The part is the finger piece of a server's power button, with a lit power symbol. Heights are from the circuit board's face, on the switch's axis.

The switch's plunger ends at 11.0, clicks after 0.25 of travel and needs 3.5 N. On it sits a clear lens, 12.8 square, whose flat top is at 12.2 and is glued to this part; a raised symbol on the lens, with lines 1.1 wide, ends at 13.6. A fixed bezel surrounds the button: its opening is 17 square, its rim ends at 14.0, and its underside is at 10.4. The bezel must keep the button in, yet never hold the switch pressed. A flat object laid on the rim must not press it. No light may show beside the symbol. We build 4,000 a year.

An opaque ABS moulding, a shallow cap, meets all of this. Its face is 16.5 square, 0.25 mm clear of the bezel on each side at its foot, and ends at 13.6. That is 0.4 below the rim, so a flat object rests on the rim alone.

A flange 18.9 square lies under the 17 mm opening and keeps the button in. Its top is at 10.1, which leaves 0.3 to the bezel, so the bezel doesn't press the switch.

From behind, the cap is hollowed 14 square up to 12.2, where the lens is glued. This leaves a face 1.4 thick and sides of about 1.25, even enough to mould without sink marks.

The symbol is cut through the face 1.2 wide, for the lens's 1.1 mm lines. The arc covers 280 degrees. In its gap two bridges, 1.9 wide, run past the upright stroke and hold the middle of the face.

CAD program (CadQuery, mm):

```python
"""Power button."""

import math

import cadquery as cq

T = 1  # thickness of the sheet-metal panel that the bezel's rim stands through
FRONT = 21
BOARD = (168, 24, 1.6)
BOARD_STANDOFF = 6
BOARD_Y = FRONT - BOARD_STANDOFF - BOARD[2]  # the board's front face
POWER = 19.5
SWITCH_H = 11
WEB, WEB_T, BEZEL_TOP = BOARD_Y - T - 0.4, 1.6, BOARD_Y + 0.6  # the bezel: its web's top over the board, the web's thickness, its rim's top over the board
BUTTON_FLANGE, BUTTON_RIM, LENS_TOP = WEB - WEB_T - 0.3, 1.5, SWITCH_H + 1.2  # the bezel never holds a switch pressed
POWER_TOP = BEZEL_TOP - 0.4


def rounded_square(size, radius):
    return cq.Sketch().rect(size, size).vertices().fillet(radius)


def cap(rim, top):
    """A button's face and flange. Origin: on the board, under its switch."""
    size = rim - 2 * BUTTON_RIM
    face = (
        cq.Workplane("XY", origin=(0, 0, BUTTON_FLANGE))
        .placeSketch(rounded_square(size, 1.3))
        .extrude(top - BUTTON_FLANGE, taper=1)
        .faces(">Z")
        .edges()
        .fillet(0.3)
    )
    flange = (
        cq.Workplane("XY", origin=(0, 0, BUTTON_FLANGE))
        .placeSketch(rounded_square(size + 2.4, 2.5))
        .extrude(-1.2)
    )
    return face.union(flange)


def power_symbol(width, height):
    radius, half = 4.8, width / 2
    c, s = math.cos(math.radians(50)), math.sin(math.radians(50))
    outer, inner = radius + half, radius - half
    tip_x, tip_y = radius * c - half * s, radius * s + half * c
    return (
        cq.Workplane("XY", origin=(0, 0, LENS_TOP))
        .moveTo(-outer * c, outer * s)
        .threePointArc((0, -outer), (outer * c, outer * s))
        .threePointArc((tip_x, tip_y), (inner * c, inner * s))
        .threePointArc((0, -inner), (-inner * c, inner * s))
        .threePointArc((-tip_x, tip_y), (-outer * c, outer * s))
        .close()
        .moveTo(0, 4.5)
        .slot2D(2.3 + width, width, 90)
        .extrude(height)
    )


def button_hollow():
    return (
        cq.Workplane("XY", origin=(0, 0, LENS_TOP))
        .placeSketch(rounded_square(14, 0.8))
        .extrude(-4, taper=-1)
    )


result = cap(POWER, POWER_TOP).cut(button_hollow()).cut(power_symbol(1.2, 2))
```
